The ends of a motor's iron stack need a piece that keeps the windings off the iron and in shape. One goes on each end, so 100,000 a year.

Take the stack's end face and axis as datum. The bore is 24 mm. Eight poles, 3.5 mm wide, stand 45° apart; the slots between them start behind the pole shoes, 13.2 mm from the axis at the mouths, and have an octagonal back 18.9 mm from the axis, mouths 1.25 mm wide, and 0.15 mm of coating on their walls. Coil ends build up 3.1 mm high, from wire pairs 0.9 mm wide, and the winding needle needs a 1.1 mm lane between coils. Wires also cross from pole to pole.

The cap around it is an octagon 39 mm across flats at the stack, narrowing by 3° a side, and 7 mm deep. At one end a circuit board rests 3.9 mm up, with 1.7 mm holes midway between poles on an 18 mm radius. At that end the cap also has four screw bosses, 8.4 mm across and 21.9 mm from the axis, in line with every second pole; they come down to 4.3 mm above the stack. Expect about 80 °C, and varnish.

Thin walls, eight repeats and 100,000 a year call for injection moulding. Unfilled PA6 flows into the 0.7 mm end plate and the 0.65 mm rim and lips.

The plate follows the poles and leaves the slots and needle lanes open. The inner lips start 12.3 mm from the axis, 0.3 mm back from the bore, and keep the turns away from the rotor. The outer rim ends at 19.1 mm, inside the cap's 19.5. Both stand 3.9 mm high, just above the plate and coil ends together at 3.8 mm, so the board rests on plastic and not on wire.

Eight posts, 1.5 mm thick and 6.3 mm high, guide the crossing wires and peg the board. Below the plate, 2.5 mm pegs enter the slots' outer corners and locate the piece. Everything draws straight out of the mould, with 0.5° of draft on the tall walls.

CAD program (FreeCAD, mm):

```python
"""Insulator."""

import math
import FreeCAD as App
import Part
from FreeCAD import Vector

FRAME = 42
CAVITY_R = 2
POLES = 8
YOKE, NECK, SHOE_BACK, MOUTH = 18.9, 3.5, 13.2, 1.25  # YOKE and SHOE_BACK from the axis
SLOT_COAT = 0.15
LANE = 1.1
PLATE_T, RIM_T, RIM_H, RIM_DRAFT, LIP_FROM, PEG_L, COIL_PLAY = 0.7, 0.65, 3.9, 0.5, 12.3, 2.5, 0.05  # insulator
COIL_TO = YOKE - 0.45
RIM_TO = COIL_TO + RIM_T
POST_D = 1.5
POST_AT = 18
POST_H = 6.3

UP = Vector(0, 0, 1)
HALF_STEP = math.pi / POLES
BETWEEN = [360 / POLES * (i + 0.5) for i in range(POLES)]  # directions midway between the poles


def polar(radius, degrees, z=0):
    return Vector(radius * math.cos(math.radians(degrees)), radius * math.sin(math.radians(degrees)), z)


POSTS = [polar(POST_AT, angle) for angle in BETWEEN]


def drawn_in(height):
    """How far the draft moves a wall over this height."""
    return height * math.tan(math.radians(RIM_DRAFT))


def octagon(reach, radius=0, z=0):
    """Its flats lie square to the poles."""
    centres = [polar((reach - radius) / math.cos(HALF_STEP), angle, z) for angle in BETWEEN]
    if not radius:
        return Part.makePolygon(centres + centres[:1])
    arcs = []
    for centre, angle in zip(centres, BETWEEN):
        arcs.append([centre + polar(radius, angle + turn) for turn in (-180 / POLES, 0, 180 / POLES)])
    edges = []
    for i, arc in enumerate(arcs):
        edges.append(Part.Arc(*arc).toShape())
        edges.append(Part.LineSegment(arc[2], arcs[(i + 1) % POLES][0]).toShape())
    return Part.Wire(edges)


def slots(inset=0, back=YOKE):
    """The eight winding slots, their walls at the poles moved in by inset."""
    room = Part.Face(octagon(back)).extrude(UP * PLATE_T)
    corners = [polar((SHOE_BACK + inset) / math.cos(HALF_STEP), 360 / POLES * i) for i in range(POLES)]
    shoes = Part.Face(Part.makePolygon(corners + corners[:1])).extrude(UP * PLATE_T)
    width = NECK + 2 * inset
    neck = Part.makeBox(FRAME, width, PLATE_T, Vector(-FRAME / 2, -width / 2, 0))
    necks = [neck.rotated(Vector(), UP, 360 / POLES * i) for i in range(POLES // 2)]
    return room.cut([shoes] + necks)


def mouths(low, high, widening=0):
    """The openings that the winding needle passes."""
    x = SHOE_BACK - 1.5 * MOUTH
    section = Part.makePolygon([
        Vector(x, -MOUTH / 2, low),
        Vector(x, MOUTH / 2, low),
        Vector(x, MOUTH / 2 + widening, high),
        Vector(x, -MOUTH / 2 - widening, high),
        Vector(x, -MOUTH / 2, low),
    ])
    gap = Part.Face(section).extrude(Vector(3 * MOUTH, 0, 0))
    return [gap.rotated(Vector(), UP, angle) for angle in BETWEEN]


def ribs(inset=0, z=0):
    """Outlines from each post to the rim, between two coils."""
    start = POST_AT + inset
    half = LANE / 2 - COIL_PLAY - inset
    tip = (YOKE - SLOT_COAT - inset) / math.cos(HALF_STEP)
    shoulder = tip - half * math.tan(HALF_STEP)
    outline = Part.makePolygon([
        Vector(start, -half, z),
        Vector(shoulder, -half, z),
        Vector(tip, 0, z),
        Vector(shoulder, half, z),
        Vector(start, half, z),
        Vector(start, -half, z),
    ])
    return [outline.rotated(Vector(), UP, angle) for angle in BETWEEN]


# carries the coil ends; z = 0 lies on the stack

# end plate
plate = Part.Face(octagon(RIM_TO, CAVITY_R)).extrude(UP * PLATE_T)
plate = plate.cut(Part.makeCylinder(LIP_FROM, PLATE_T))
plate = plate.cut(slots(SLOT_COAT, COIL_TO))
plate = plate.cut(mouths(0, PLATE_T))
parts = [Part.Face(rib).extrude(UP * PLATE_T) for rib in ribs()]
parts += [Part.makeCylinder(POST_D / 2, PLATE_T, post) for post in POSTS]

# pegs in the slots' corners set it on the stack
for root, end in zip(ribs(), ribs(drawn_in(PEG_L), -PEG_L)):
    parts.append(Part.makeLoft([root, end], True, True))

# rim and lips that keep the turns on
rise = RIM_H - PLATE_T
draft = drawn_in(rise)
rim = Part.makeLoft(
    [octagon(RIM_TO, CAVITY_R, PLATE_T), octagon(RIM_TO - draft, CAVITY_R - draft, RIM_H)], True, True
)
rim = rim.cut(Part.makeLoft([octagon(COIL_TO, 0, PLATE_T), octagon(COIL_TO + draft, 0, RIM_H)], True, True))
parts.append(rim)

base = Vector(0, 0, PLATE_T)
lips = Part.makeCone(LIP_FROM + RIM_T, LIP_FROM + RIM_T - draft, rise, base)
lips = lips.cut(Part.makeCone(LIP_FROM, LIP_FROM + draft, rise, base))
lips = lips.cut(mouths(PLATE_T, RIM_H, draft))
parts += lips.Solids

for root, end in zip(ribs(0, PLATE_T), ribs(draft, RIM_H)):
    parts.append(Part.makeLoft([root, end], True, True))

for post in POSTS:
    height = POST_H - PLATE_T
    parts.append(Part.makeCone(POST_D / 2, POST_D / 2 - drawn_in(height), height, post + base))

result = plate.multiFuse(parts).removeSplitter()
Part.show(result)
```
